- Six pads in a pre-aligner hold 300 mm wafers, three at a time, 120° apart. They alone touch the wafer, and only in its outer 3 mm.
- Datum: the pad's stem axis, 152.8 from the carrier's axis; height 0 is the support's top.
- Support: 6 wide, ending 2.8 outside the datum. Its hole is egg-shaped, 3.0 across, with a 2.2 nose centred 1.8 nearer the wafer, and at least 2.1 deep. Worn pads are replaced.
- Wafer: 0.775 thick, 128 g. A robot lowers it up to 1 off centre and 0.5 off in height.
- Room above: a fixed sensor jaw at 6.9, under which the wafer must pass over the pads; on the lower carrier, passing fingers at 5.7.
- A hand wipes the pads with up to 20 N and alcohol.
- 900 a year, for a cleanroom at 5 to 40 °C.

The pad must guide a wafer and then barely touch it. A 57 degree cone leads the rim down to a ledge. The cones' feet stand on a 300.4 mm circle, so the wafer ends within 0.2 / cos 60° = 0.4 mm of the axis, if it slides all the way down. From one cone it must cross the other two ledges, which takes a friction under 0.33: there the cone pushes with tan (57° - 18°) = 0.8 of a third of the weight, and the ledges resist with 2 x (0.33 + 0.05) = 0.76. Dry PEEK is listed at 0.3 to 0.4 on steel, so a wafer may hang on the cone; wafers must be lowered 1 mm off centre onto sample pads before a batch is made. Each flank catches a wafer 1.4 mm off centre, against the robot's 1.

The ledge slopes away from the wafer at 6 degrees, so only the rim rests on it. It reaches at most 2.0 mm inside the rim and ends in a rounded nose.

At 3.9 mm high, the pad leaves 6.9 - 3.9 - 0.775 = 2.2 mm for an arriving wafer, and passes 1.8 mm under the fingers.

PEEK is softer than silicon, and stands wear and alcohol. The pads are turned, then milled to 6 mm width, flat at the back and to the egg shape round the stem; 900 a year do not pay for a mould. The egg-shaped stem is pressed in with 0.04 mm of grip, and fits only with the ledge toward the wafer.

The part in CadQuery (millimetres):

```python
"""Wafer pad."""

import math
import cadquery as cq

FIT = 0.04  # comes off each side of the stem's lead-in
PLASTIC_PRESS = 0.04  # goes on pressed plastic stems
TIP_W = 6
TIP_R = 155.6
WAFER_D = 300
POCKET_D = WAFER_D + 0.4
PAD_CONE_R, PAD_TIP_R, PAD_SEAT, PAD_H, PAD_REACH, PAD_LIP, PAD_NOSE_R = 2.6, 1.1, 1.2, 3.9, 4.6, 1, 0.5
PAD_BACKSTOP = 0.4  # upright, at the cone's foot
PAD_R = POCKET_D / 2 + PAD_CONE_R
STEM_D, STEM_L, STEM_LEAD, STEM_NOSE_D, STEM_NOSE = 3, 2, 0.3, 2.2, 1.8  # the stem's nose points at the carrier's axis


def stem_plan(oversize=0):
    """Egg-shaped, so that a pad goes in only with its ledge toward the wafer"""
    leaves = math.acos((STEM_NOSE_D - STEM_D) / 2 / STEM_NOSE)
    back_r = (STEM_D + oversize) / 2
    nose_r = (STEM_NOSE_D + oversize) / 2
    back_x, back_y = back_r * math.cos(leaves), back_r * math.sin(leaves)
    nose_x, nose_y = nose_r * math.cos(leaves) - STEM_NOSE, nose_r * math.sin(leaves)
    return (
        cq.Workplane("XY")
        .moveTo(back_x, -back_y)
        .threePointArc((back_r, 0), (back_x, back_y))
        .lineTo(nose_x, nose_y)
        .threePointArc((-STEM_NOSE - nose_r, 0), (nose_x, -nose_y))
        .close()
    )


def make_wafer_pad():
    """The 57 degree cone leads a 300 mm wafer (SEMI M1) down onto the 6 degree ledge, which touches only its rim; an upright backstop meets the rim's apex.
    From 1.3 off centre, one cone pushes the wafer across the other two ledges at a friction of up to 0.33. It then lies within 0.4 of the axis, and the scan measures where."""
    pad = (
        cq.Workplane("XZ")
        .polyline([(0, 0), (PAD_REACH, 0), (PAD_REACH, PAD_LIP), (PAD_CONE_R, PAD_SEAT),
                   (PAD_CONE_R, PAD_SEAT + PAD_BACKSTOP), (PAD_TIP_R, PAD_H), (0, PAD_H)])
        .close()
        .revolve(360, (0, 0, 0), (0, 1, 0))
    )
    pad = pad.edges(">Z").fillet(0.8)
    pad = pad.edges(cq.selectors.NearestToPointSelector((0, 0, PAD_LIP))).fillet(PAD_NOSE_R)
    pad = pad.union(stem_plan(PLASTIC_PRESS).extrude(-(STEM_L - STEM_LEAD)))
    pad = pad.union(stem_plan(-2 * FIT).extrude(-STEM_L))  # the lead-in
    tip = cq.Workplane("XY", origin=(TIP_R - PAD_R - 2 * PAD_REACH, 0, 0)).box(
        2 * PAD_REACH, TIP_W, 3 * PAD_H, centered=(False, True, True))
    return pad.intersect(tip)


result = make_wafer_pad()
```
